- Carries two soil-cutting discs, one at each end, and is driven by a chain wheel between its bearings.
- Positions are from the middle of the gear case. Two bearings, 40 × 80 × 18 mm, have their inner faces at ±41 mm.
- The chain wheel has a 48 mm bore with two keyways, and its hub fills −13 to +41 mm.
- Each disc's hub has a 40 mm bore with one keyway. It runs from the bearing, at 59 mm, to a washer seat at 144 mm, and is held by an M12 end bolt.
- Peak torque is 560 N·m, possibly all on one disc, with 2.7 kN of cutting force at 127 mm.
- Shock from stones; oil inside the case.
- 300 a year.

The worst section is the hub's key seat when one disc takes everything. Counting only the 35 mm left under the seat, torsion is 67 MPa and bending 37 MPa, about 120 MPa combined. Quenched and tempered 42CrMo4 leaves a wide reserve for stones, and turning suits a stepped shaft.

A 56 mm collar from −41 to −13 mm locates the chain wheel. The 48 mm seat ends at +41 mm, where a bearing closes it, so no circlip is needed. The wheel's two keys are 50 mm long and bear roughly 100 MPa at peak. One key would bear twice that.

Bearing seats are about 0.01 mm over 40 mm, because the inner rings turn with the shaft and must be tight. Each hub gets a 70 mm key. The shaft ends at 143 mm, 1 mm inside the washer seat, so the end bolt pulls the hub against the bearing and not the washer against the shaft.

The model, in CadQuery:

```python
"""Rotor shaft."""

import math
import cadquery as cq

PITCH = {6: 1, 8: 1.25, 10: 1.5, 12: 1.75, 14: 1.5, 16: 2, 22: 1}
CORE = {6: 5, 8: 6.8, 10: 8.5, 12: 10.2, 14: 12.5, 16: 14}
KEYWAY = {20: (6, 6, 3.5), 25: (8, 7, 4), 35: (10, 8, 5), 40: (12, 8, 5), 42: (12, 8, 5), 48: (14, 9, 5.5)}  # DIN 6885: width, height, depth in the shaft
TIGHT = 0.006
SHAFT = 40
WHEEL_SEAT = 48
COLLAR_D = 56
COLLAR_Y = -13
HOUSING_IN = 41
HUB_SEAT = 144
SIDES = (-1, 1)


def half_section(points):
    """Corners (radius, z) of a turned piece, ready to revolve about Z."""
    return cq.Workplane("XZ").polyline(points).close()


def tap(d, depth, z, way):
    """Blind threads, drilled three pitches deeper."""
    core, bottom = CORE[d] / 2, depth + 3 * PITCH[d]
    tip = bottom + core / math.tan(math.radians(70))
    points = [(0, 0), (d / 2, 0), (d / 2, depth), (core, depth), (core, bottom), (0, tip)]
    return half_section([(x, z + way * y) for x, y in points]).revolve(360, (0, 0), (0, 1))


def key_seat(d, middle, length, turn=0):
    """A DIN 6885 seat on the +X side of a shaft along Z, or turned from there."""
    width, _, depth = KEYWAY[d]
    seat = cq.Workplane("YZ", origin=(d / 2 - depth, 0, middle)).slot2D(length, width, 90).extrude(depth + 10)
    return seat.rotate((0, 0, 0), (0, 0, 1), turn)


HUB_KEY = 70
CHAIN_KEY_Y = (COLLAR_Y + HOUSING_IN) / 2
HUB_KEY_Y = 105


def wheel_seat():
    """The end of a seat for wheels, against which a bearing is pressed."""
    r = WHEEL_SEAT / 2 + TIGHT
    return [(r, HOUSING_IN - 0.7), (r - 0.7, HOUSING_IN), (SHAFT / 2 + TIGHT, HOUSING_IN)]


def make_rotor_shaft():  # the chain wheel's two keys bear 100 MPa
    r, end = SHAFT / 2 + TIGHT, HUB_SEAT - 1
    collar = [(r, -HOUSING_IN), (COLLAR_D / 2, -HOUSING_IN), (COLLAR_D / 2, COLLAR_Y), (WHEEL_SEAT / 2 + TIGHT, COLLAR_Y)]
    profile = [(0, -end), (r - 1, -end), (r, 1 - end), *collar, *wheel_seat(), (r, end - 1), (r - 1, end), (0, end)]
    shaft = half_section(profile).revolve(360, (0, 0), (0, 1))
    for turn in (0, 180):
        shaft = shaft.cut(key_seat(WHEEL_SEAT, CHAIN_KEY_Y, 50, turn))
    for s in SIDES:
        shaft = shaft.cut(key_seat(SHAFT, s * HUB_KEY_Y, HUB_KEY))
        shaft = shaft.cut(tap(12, 28, s * end, -s))
    return shaft


result = make_rotor_shaft()
```
